Under a carriage that rides on a curtain rod of up to 32 mm, this part reaches round the rod and carries half the pull of a robot clamped below it: 25 N all year and 38 N at worst. Taking the rod's vertical plane and the pivot's height as datum, it swings on a 4.7 mm boss 25 mm behind, in a gap of 8.6 mm, and catches by hand on a ledge in front whose outer face is at 19.8 mm and whose top is 4.8 mm up; a second 4.7 mm boss stands 25 mm in front. A 3 mm wire hook hangs 34 mm below in a steel wear ring, 10.4 × 12.9 × 0.8 mm with a 5 × 6.6 mm slot, that this part must hold; the yearly need is 400,000.

Constant load and a latch that has to flex both point to PA6-GF30, moulded over the wear ring.

The body is a half-round band, 8 mm wide and 2.5 mm thick at its edges, with an outer radius of 22.5 mm. The pivot lies 25 mm from the load and the ledge about 19.3 mm. Even if they gave no side support, 38 N would bend the band with 38 × 25 × 19.3/44.3 = 414 N mm. Over 8.3 mm³ that is 50 MPa, which the material bears.

The rear end is a 9.4 mm knuckle with a 4.9 mm bore. The front end is a tongue with a barb that faces inward and catches by 1.1 mm. Load narrows the band and so draws the barb further onto its ledge, while a pull outward on the band frees it. A shoulder under the front boss lets the loop close 0.4 mm further than the barb needs to snap in.

The eye is 3.6 mm thick and covers the ring's rim by 1.3 mm. Two pockets beside the slot are where the mould's slides grip the steel.

The part in CadQuery (millimetres):

```python
"""Loop."""

import math
import cadquery as cq

DRAFT = 0.6
FOOT_Y = 25
FOOT_Z = -10.5
PIVOT_D = 4.7
LOOP_W, LOOP_T, LOOP_R, LOOP_Z, LOOP_CROWN, LOOP_EDGE_R = 8, 2.5, 22.5, -14.8, 0.6, 0.4
KNUCKLE_D, LEDGE_Y, LEDGE_Z, TONGUE_T, BARB = 9.4, 19.8, -5.7, 1.3, 1.1
LATCH_LIFT = 0.4  # a loop shuts so much further than its barb needs to snap in
EYE_W, EYE_H, EYE_T, EYE_R, EYE_Z = 13, 15.5, 3.6, 5.5, -42.3
EYE_HOLE_W, EYE_HOLE_H, EYE_HOLE_Z = 5, 6.6, -42.6
EYE_POCKET_W, EYE_POCKET_H = 8, 3.4
INSERT_T, INSERT_COVER = 0.8, 1.3


def drafted(*corners):
    """A convex outline in (y, z), extruded from the middle to one side of the loop and narrowing by the draft angle as it goes."""
    return cq.Workplane("YZ").polyline(corners).close().extrude(LOOP_W / 2, taper=DRAFT)


def eye_plate(thickness, inset=0):
    return (
        cq.Workplane("XY", origin=(0, 0, EYE_Z))
        .box(EYE_W - 2 * inset, thickness, EYE_H - 2 * inset)
        .edges("|Y")
        .fillet(EYE_R - inset)
    )


def make_loop():
    """A knuckle at the rear, the crowned band with its eye, and a barbed tongue at the front; the band is the latch's spring. z = 0 lies 10.5 mm above the pivot."""
    inner, tip_z, half = LOOP_R - LOOP_T, LEDGE_Z + 2.4, LOOP_W / 2
    stop_z, tongue = FOOT_Z - PIVOT_D / 2 - LATCH_LIFT, inner + TONGUE_T
    lean = half * math.tan(math.radians(DRAFT))

    section = (
        cq.Sketch()
        .segment((-half, LOOP_R), (-half, inner + lean))
        .segment((0, inner))
        .segment((half, inner + lean))
        .segment((half, LOOP_R))
        .arc((half, LOOP_R), (0, LOOP_R + LOOP_CROWN), (-half, LOOP_R))
        .assemble()
        .vertices("<X or >X")
        .fillet(LOOP_EDGE_R)
        .reset()
    )
    base = cq.Workplane("XY", origin=(0, 0, LOOP_Z))
    band = base.placeSketch(section).revolve(180, (0, 0, 0), (-1, 0, 0))
    band_end = base.placeSketch(section).extrude(1)

    # knuckle
    knuckle = (
        cq.Workplane("YZ")
        .center(FOOT_Y, FOOT_Z)
        .circle(KNUCKLE_D / 2)
        .extrude(half, taper=DRAFT)
        .union(drafted((inner, LOOP_Z), (LOOP_R + LOOP_CROWN, LOOP_Z), (FOOT_Y, FOOT_Z), (inner + 0.4, FOOT_Z)))
    )

    # latch: stop, tongue and barb
    latch = (
        drafted((-FOOT_Y - 1, LOOP_Z), (-inner, LOOP_Z), (-inner, stop_z), (-FOOT_Y - 1, stop_z))
        .union(drafted((-tongue, LOOP_Z), (-inner, LOOP_Z), (-inner, tip_z), (-inner - 0.7, tip_z), (-tongue, LEDGE_Z - 1)))
        .union(
            drafted(
                (-inner - 0.5, LEDGE_Z),
                (BARB - LEDGE_Y, LEDGE_Z),
                (BARB - LEDGE_Y, LEDGE_Z + 0.4),
                (-inner, tip_z),
                (-inner - 0.5, tip_z),
            )
        )
    )

    eye = eye_plate(EYE_T).faces("<Y or >Y").edges().fillet(0.8)

    loop = (
        band.union(band_end)
        .union(band_end.mirror("XZ"))
        .union(knuckle)
        .union(knuckle.mirror("YZ"))
        .union(latch)
        .union(latch.mirror("YZ"))
        .union(eye)
    )

    pivot = cq.Workplane("YZ").center(FOOT_Y, FOOT_Z).circle((PIVOT_D + 0.2) / 2).extrude(LOOP_W, both=True)
    cavity = eye_plate(INSERT_T, INSERT_COVER)

    depth = (EYE_T - INSERT_T) / 2
    flare = depth * math.tan(math.radians(20))
    eye_hole = (
        cq.Workplane("XZ", origin=(0, EYE_T / 2, EYE_HOLE_Z))
        .slot2D(EYE_HOLE_H + 2 * flare, EYE_HOLE_W + 2 * flare, 90)
        .extrude(depth, taper=20)
    )
    eye_pocket = cq.Workplane("XY", origin=(0, 0, EYE_HOLE_Z)).box(EYE_POCKET_W, EYE_T, EYE_POCKET_H)

    return (
        loop.cut(pivot)
        .cut(cavity)
        .cut(eye_hole)
        .cut(eye_hole.mirror("XZ"))
        .cut(eye_pocket)
    )


result = make_loop()
```
